This part joins a stage's slide to the customer's load plate, and a sealing band has to pass through between them. Datum: carriage middle (x, y), machine bed (z).

- Slide top: z 45, 79 wide. M5 threads at ±22, ±22; 5 mm dowels at 0, ±22, standing 4.5; grease holes at -16, ±31.5, sealed by 4 x 1 O-rings.
- Load plate: z 69. M6 at ±35, ±59; 6 mm dowels at 0, ±59.
- Band: 100 wide, underside at z 53.9 for x ±30, falling beyond. Its supports screw on at x ±30, y ±42, z 50 (M3).
- Cover: skin z 63 to 66, M3 at ±55, ±59; side walls from y ±67.5.
- Flanks, z 49: M4 grease nipples at x -16, M3 at x 12 and 22.
- Body top: z 44.

Load: 687 N, up to 100 off centre; in an emergency stop also 3,100 N along x, 50 above the load plate's underside. 500 a year.

The load must go round the band, so the table is a low bridge under it with a bar standing at each side. I mill it in one piece from 6061-T6 plate, drill the flanks in a jig and anodise it.

The bridge is 60 mm long and 8 mm thick, 0.9 mm below the band. An emergency stop is the worst case: it twists each side of the bridge with (3,100 × 0.07 + 69) / 2 = 143 N m, about 124 MPa of shear, and more where the band supports' screw holes cut the section. It may yield there and must be tested.

The bars are 120 mm long for the cover's screws. On each a pad of 90 x 14 mm rises through the cover to z 69, so the plate never touches the cover. M5 heads sink 5.2 mm, out of the band's way. Below, one dowel has a hole and the other a slot. Grease runs from the nipples through cross drillings to the O-ring seats.

CAD program (CadQuery, mm):

```python
"""Table."""

import math
import cadquery as cq

PX, NX, PY, NY, PZ, NZ = (1, 0, 0), (-1, 0, 0), (0, 1, 0), (0, -1, 0), (0, 0, 1), (0, 0, -1)
SIDES = (-1, 1)
PITCH = {3: 0.5, 4: 0.7, 5: 0.8, 6: 1}  # ISO coarse threads
CLEAR = {3: 3.4, 4: 4.5, 5: 5.5, 6: 6.6}  # ISO 273 clearance holes
COUNTERBORE = {4: 8, 5: 9.5}
POINT = 140  # drill point, degrees
LEAD_IN = 0.5  # chamfer on bores, spigots and dowel holes
DOWEL_D = 5
DOWEL_SLOT = 7  # of a pair, one dowel locates in a hole and the other only clocks, in a slot that points at the first
HEIGHT = 69
CREST_L = 60
LOCATE_D, LOCATE_DEEP = 6, 9  # H7 holes for the user's dowels
ROW_Y = 40
TURN_R = 4.25
RETURN_Y = ROW_Y - 2 * TURN_R
SLIDE_TO = 45
TABLE_SCREWS = [(a * 22, b * 22) for a in SIDES for b in SIDES]
TABLE_DOWELS = [(0, s * 22) for s in SIDES]
TABLE_SINK = 5.2
TABLE_DOWEL_DEEP = 5
GREASE_D = 2.5
ORING_SEAT_D = 6.3
ORING_SEAT = 0.8
COVER_TO = 66
COVER_TOP = 3
PAD_L = 90
PAD_W = 14
PAD_Y = 59
PAD_R = 1.5
LOAD_PITCH, LOAD_TAP = 70, 12  # M6
COVER_SCREWS = [(a * 55, b * PAD_Y) for a in SIDES for b in SIDES]
COVER_TAP = 7
BAR_L, BAR_IN, BAR_OUT, BAR_TO = 120, PAD_Y - PAD_W / 2, 67, COVER_TO - COVER_TOP
BRIDGE_TO, BRIDGE_R = 53, 3
PORT_Z = 49
GREASE_X = -16
FLAG_X = 17
FLAG_PITCH = 10
FLAG_TAP = 8
FLAG_XS = [FLAG_X + s * FLAG_PITCH / 2 for s in SIDES]
NIPPLE_TAP = 6
SADDLE_SCREW_Y, SADDLE_SCREW_Z, SADDLE_TAP = 42, 50, 7.5


def turned(*outline):
    """A solid of revolution about z through the points (diameter, z)."""
    return cq.Workplane("XZ").polyline([(d / 2, z) for d, z in outline]).close().revolve(360, (0, 0), (0, 1))


def point_length(d):
    return d / 2 / math.tan(math.radians(POINT / 2))


def core_depth(m, depth):
    return depth + 3 * PITCH[m]


def drilled(d, depth):
    return turned((0, 0), (d, 0), (d, -depth), (0, -depth - point_length(d)))


def tapped(m, depth):
    core, deep = m - PITCH[m], core_depth(m, depth)
    return turned((0, 0), (m, 0), (m, -depth), (core, -depth), (core, -deep), (0, -deep - point_length(core)))


def reamed(d, depth):
    core, deep = d - 0.2, depth + 1
    return turned((0, 0), (d + 2 * LEAD_IN, 0), (d, -LEAD_IN), (d, -depth), (core, -depth), (core, -deep), (0, -deep - point_length(core)))


def sunk(body, cutter, way, points):
    """The body with the cutter sunk at each point of a face that looks along way."""
    for p in points:
        body = body.cut(cutter.val().moved(cq.Location(cq.Plane(origin=p, normal=way))))
    return body


LOAD_HOLES = [(a * LOAD_PITCH / 2, b * PAD_Y) for a in SIDES for b in SIDES]
LOAD_DOWELS = [(0, s * PAD_Y) for s in SIDES]

# From above: two bars, and the bridge that passes under the band
bars = (
    cq.Workplane("XY", origin=(0, 0, SLIDE_TO))
    .pushPoints([(0, s * (BAR_IN + BAR_OUT) / 2) for s in SIDES])
    .rect(BAR_L, BAR_OUT - BAR_IN)
    .extrude(BAR_TO - SLIDE_TO)
)
bridge = cq.Workplane("XY", origin=(0, 0, SLIDE_TO)).rect(CREST_L, 2 * BAR_IN).extrude(BAR_TO - SLIDE_TO)
table = (
    bars.union(bridge)
    .edges("|Z").edges("not (<X or >X)").fillet(BRIDGE_R)
    .edges("|Z").edges("<X or >X").fillet(PAD_R)
)

# the band's way
table = table.cut(
    cq.Workplane("XY", origin=(0, 0, BRIDGE_TO)).box(BAR_L, 2 * BAR_IN, HEIGHT, centered=(True, True, False))
)

# load pads
pads = (
    cq.Workplane("XY", origin=(0, 0, BAR_TO))
    .pushPoints(LOAD_DOWELS)
    .rect(PAD_L, PAD_W)
    .extrude(HEIGHT - BAR_TO)
    .edges("|Z").fillet(PAD_R)
    .faces(">Z").edges().chamfer(LEAD_IN)  # leads the cover on
)
table = table.union(pads)

table = sunk(table, tapped(6, LOAD_TAP), PZ, [(x, y, HEIGHT) for x, y in LOAD_HOLES])
table = sunk(table, reamed(LOCATE_D, LOCATE_DEEP), PZ, [(x, y, HEIGHT) for x, y in LOAD_DOWELS])
table = sunk(table, tapped(3, COVER_TAP), PZ, [(x, y, BAR_TO) for x, y in COVER_SCREWS])
table = (
    table.copyWorkplane(cq.Workplane("XY", origin=(0, 0, BRIDGE_TO)))
    .pushPoints(TABLE_SCREWS)
    .cboreHole(CLEAR[5], COUNTERBORE[5], TABLE_SINK)
)

# The hole and the slot that go over two dowels which stand apart along y
table = sunk(table, reamed(DOWEL_D, TABLE_DOWEL_DEEP), NZ, [(*TABLE_DOWELS[0], SLIDE_TO)])
slot_origin = (*TABLE_DOWELS[1], SLIDE_TO)
slot = cq.Workplane("XY", origin=slot_origin).slot2D(DOWEL_SLOT, DOWEL_D, 90).extrude(TABLE_DOWEL_DEEP)
slot_lead_in = (
    cq.Workplane("XY", origin=slot_origin)
    .slot2D(DOWEL_SLOT + 2 * LEAD_IN, DOWEL_D + 2 * LEAD_IN, 90)
    .extrude(LEAD_IN, taper=45)
)
table = table.cut(slot).cut(slot_lead_in)

# grease ports with their O-ring seats
table = (
    table.copyWorkplane(cq.Workplane(cq.Plane(origin=(0, 0, SLIDE_TO), xDir=PX, normal=NZ)))
    .pushPoints([(GREASE_X, s * RETURN_Y) for s in SIDES])
    .cboreHole(GREASE_D, ORING_SEAT_D, ORING_SEAT, PORT_Z - SLIDE_TO)
)
for way in (NY, PY):
    port = (GREASE_X, way[1] * BAR_OUT, PORT_Z)
    table = sunk(table, tapped(4, NIPPLE_TAP), way, [port])
    table = sunk(table, drilled(4 - PITCH[4], BAR_OUT - RETURN_Y + GREASE_D / 2), way, [port])
    table = sunk(table, tapped(3, FLAG_TAP), way, [(x, way[1] * BAR_OUT, PORT_Z) for x in FLAG_XS])
for way in (NX, PX):
    table = sunk(table, tapped(3, SADDLE_TAP), way, [(way[0] * CREST_L / 2, s * SADDLE_SCREW_Y, SADDLE_SCREW_Z) for s in SIDES])

result = table
```
